A servo motor's stator needs an insulating end piece that guides its twelve coils and holds their terminals. Datum: the stack's rear face, z rearward, with a tooth at 0°.
- Stack bore: 31 mm.
- Teeth: twelve, 4.2 mm wide between radii 16.9 and 24.6, with tips that leave slot mouths of 2 mm. Slot liners of 0.2 mm paper stand 2 mm out of the stack.
- Stack holes: 1.6 mm at radius 25.8, at 0, 120, 240°.
- Coils: 0.5 mm wire between radii 17.2 and 24.1, built up to 3.25 mm high at the outer end, wound under tension.
- Terminals: two 0.7 mm square pins a tooth, 1 mm over corners, 3 mm apart at radius 25.4, from z 1.8 to 8.3. Wire is wrapped on them below the board and dip-soldered.
- Circuit board: rests at z 6.6, 1.2 thick, with a 2.4 mm wide keying slot at 225°.
- Two 1.3 mm leads, 5.1 mm apart between centres, pass outside the coils astride 75°.
- Housing bore: 54.5 mm. Rotor: 30.3 mm.
- 20,000 a year.

So many small guides in one insulating piece mean moulding. I choose flame-retardant PBT with 30 % glass, stiff enough for lips that take the wire's tension.

Each tooth gets a saddle 4.6 mm wide, the tooth plus two liners, with 0.8 mm rounded edges for the wire. A 2.2 mm rebate round each slot laps the liner's 2 mm, so no straight gap leads from wire to iron. An inner lip and an outer wall keep the coil in place, and the walls end at z 6.6 to carry the board.

Pin seats are round, 0.92 mm, so each corner of the square pins bites in by 0.04 mm. A notch 1.5 mm deep in each wall gives room for the wrapped wire under the board. A 2 mm key at 225° lets the board on one way only, and the walls beside 75° are cut back for the leads.

Dip-soldering is a need that I can't meet within this brief. The wraps reach down to z 5.3, while the walls stand to 6.6 and the key to 8.3, and PBT melts at about 225 °C, far below the 400 °C or so that burns off the wire's enamel. A tougher plastic or lower walls wouldn't save the coils: their outer turns stand to z 6.25, only 0.3 mm inside the wraps, and would lose their enamel too, so a small solder nozzle won't do either. Nor can the wraps move clear: two turns of 0.5 mm wire under a board at 6.6 start at 5.6 at the highest, still 0.65 mm below the coils' tops.

So the lead engineer must choose. Either the wraps are soldered one by one before the board goes on, with a fine iron on the 2 mm of pin above each wrap and just enough wire solder to wet it. That suits this part as it is, but gives up the dip, for 24 joints a motor or 480,000 a year. Or the board rises by 1.5 mm, on pins as much longer, provided that the housing is changed wherever its earthed metal would then come too near the live pins. The wraps then start at z 6.8, 0.55 mm above the coils, and I would cut the notches wider for a small solder nozzle. I recommend the iron, which leaves board and pins where they are. Either way, trial joints must show that the enamel burns off before the seat lets go of the pin.

Three 1.4 mm pegs locate the piece on the stack. Its outside is 53.4 mm, clear of the housing.

The part in build123d (millimetres):

```python
"""Rear insulator: the form of make_front_insulator, with seats for the terminal pins, a key for the board and a way for the two leads."""

from math import cos, radians, sin
from build123d import *

LEAD = 0.5
STATOR_BORE = 31
TEETH, TOOTH_W, TOOTH_TURN = 12, 4.2, 15
TOOTH_PITCH = 360 / TEETH
SLOT_OPEN, TIP_R, SHOULDER_R, SLOT_FLOOR_R, SLOT_CORNER_R = 2, 16.4, 16.9, 24.6, 0.5
PEG_R = 25.8
PEG_D = 1.4
PEG_L = 2
PEGS = 3
LINER_T = 0.2
INSULATOR_D, REBATE, SADDLE_R = 53.4, 2.2, 0.8      # REBATE: height of the recess round each slot, in which the slot liner is lapped
SADDLE_W, SADDLE_H = TOOTH_W + 2 * LINER_T, REBATE + SADDLE_R
LIP_R, LIP_W, LIP_H = (15.9, 17.1), 6.2, 5
WALL_R, WALL_W, WALL_H = 24.3, 9, 6.6
PIN_FOOT = 1.8
PIN_R = 25.4
PIN_PITCH = 3
PIN_SEAT = 0.92
WRAP_ROOM = (5.4, 1.5)                              # width and depth of the notch in each outer wall, where the wire is wrapped round the terminal pins
BOARD_KEY, BOARD_KEY_R, BOARD_KEY_ANGLE = (1.1, 2), 26, 240         # the board fits one way; the angle is that in the upright motor, TOOTH_TURN more than from the tooth at 0
RING_BOARD_T = 1.2
MOULD_DRAFT, ROOT_R = 1, 0.3                        # of the moulded pieces


def polar(r, angle):
    return r * cos(radians(angle)), r * sin(radians(angle))


PEG_SPOTS = [polar(PEG_R, k * 360 / PEGS) for k in range(PEGS)]


def slot_side():
    """One side of the slot that lies along x: tooth tip, shoulder and floor corner."""
    on_flank = [Vector(r, -TOOTH_W / 2).rotate(Axis.Z, TOOTH_PITCH / 2) for r in (SHOULDER_R, SLOT_FLOOR_R)]
    return [(TIP_R, SLOT_OPEN / 2), *((p.X, p.Y) for p in on_flank)]


SLOT_APEX = (SLOT_FLOOR_R / cos(radians(TOOTH_PITCH / 2)), 0)


def slot_outline():
    side = [(STATOR_BORE / 2 - 1, SLOT_OPEN / 2), *slot_side()]
    with BuildSketch() as slot:
        Polygon(*[(x, -y) for x, y in side], SLOT_APEX, *side[::-1], align=None)
        fillet([v for v in slot.vertices() if v.X > TIP_R + 0.1], SLOT_CORNER_R)
    return slot.sketch


def insulator_tooth():
    """Saddle, inner lip and outer wall that guide one coil's end turns. Below them lies the liner's rebate."""
    with BuildPart() as tooth:
        with BuildSketch(Plane.YZ.offset(LIP_R[1] - 0.2)) as saddle:
            Rectangle(SADDLE_W, SADDLE_H, align=(Align.CENTER, Align.MIN))
            fillet(saddle.vertices().group_by(Axis.Y)[-1], SADDLE_R)
        extrude(amount=WALL_R - LIP_R[1] + 0.4)
        split(bisect_by=Plane.XY.offset(REBATE))
        with BuildSketch(Plane.XY.offset(REBATE)), Locations((sum(LIP_R) / 2, 0)):
            RectangleRounded(LIP_R[1] - LIP_R[0], LIP_W, 0.3)
        extrude(amount=LIP_H - REBATE, taper=MOULD_DRAFT)
        with BuildSketch(Plane.XY.offset(SADDLE_H)):
            with Locations((WALL_R, 0)):
                Rectangle(5, WALL_W, align=(Align.MIN, Align.CENTER))
            Circle(INSULATOR_D / 2, mode=Mode.INTERSECT)
        extrude(amount=WALL_H - SADDLE_H, taper=MOULD_DRAFT)
    return tooth.part


def insulator_foot(liner=0):
    """The outline that lies on the stack, with the stack's own slots; liner: as far as the liners' inside."""
    with BuildSketch() as foot:
        Circle(INSULATOR_D / 2)
        RegularPolygon(LIP_R[0], TEETH, major_radius=False, rotation=TOOTH_PITCH / 2, mode=Mode.SUBTRACT)
        with PolarLocations(0, TEETH, TOOTH_PITCH / 2):
            add(offset(slot_outline(), -liner, mode=Mode.PRIVATE) if liner else slot_outline(), mode=Mode.SUBTRACT)
    return foot.sketch


def make_front_insulator():
    with BuildPart() as insulator:
        extrude(insulator_foot(), REBATE)
        with BuildSketch(Plane.XY.offset(REBATE)):
            Circle(INSULATOR_D / 2)
            RegularPolygon(WALL_R, TEETH, major_radius=False, rotation=TOOTH_PITCH / 2, mode=Mode.SUBTRACT)
        extrude(amount=SADDLE_H - REBATE)
        with PolarLocations(0, TEETH):
            add(insulator_tooth())
        with BuildSketch(), Locations(*PEG_SPOTS):
            Circle(PEG_D / 2)
        extrude(amount=-PEG_L)
    return insulator.part


width, depth = WRAP_ROOM
top_tooth = round((90 - TOOTH_TURN - TOOTH_PITCH / 2) / TOOTH_PITCH)
with BuildPart() as insulator:
    add(make_front_insulator())
    with BuildSketch(Plane.XY.offset(WALL_H)), PolarLocations(PIN_R, TEETH):
        Rectangle(3, width)
    extrude(amount=-depth, mode=Mode.SUBTRACT)
    with BuildSketch(Plane.XY.offset(SADDLE_H)):
        with Locations(*[Rot(0, 0, k * TOOTH_PITCH) * Pos(PIN_R, side * (width / 2 + 1)) for k, side in ((top_tooth, 1), (top_tooth + 1, -1))]):
            Rectangle(3, 2)
    extrude(amount=WALL_H, mode=Mode.SUBTRACT)
    with BuildSketch(Plane.XY.offset(PIN_FOOT)), PolarLocations(PIN_R, TEETH), GridLocations(1, PIN_PITCH, 1, 2):
        Circle(PIN_SEAT / 2)
    extrude(amount=WALL_H, mode=Mode.SUBTRACT)
    with BuildSketch(Plane.XY.offset(SADDLE_H)), PolarLocations(BOARD_KEY_R, 1, BOARD_KEY_ANGLE - TOOTH_TURN):
        RectangleRounded(*BOARD_KEY, ROOT_R)
    extrude(amount=WALL_H + RING_BOARD_T + LEAD - SADDLE_H, taper=MOULD_DRAFT)

result = insulator.part
```
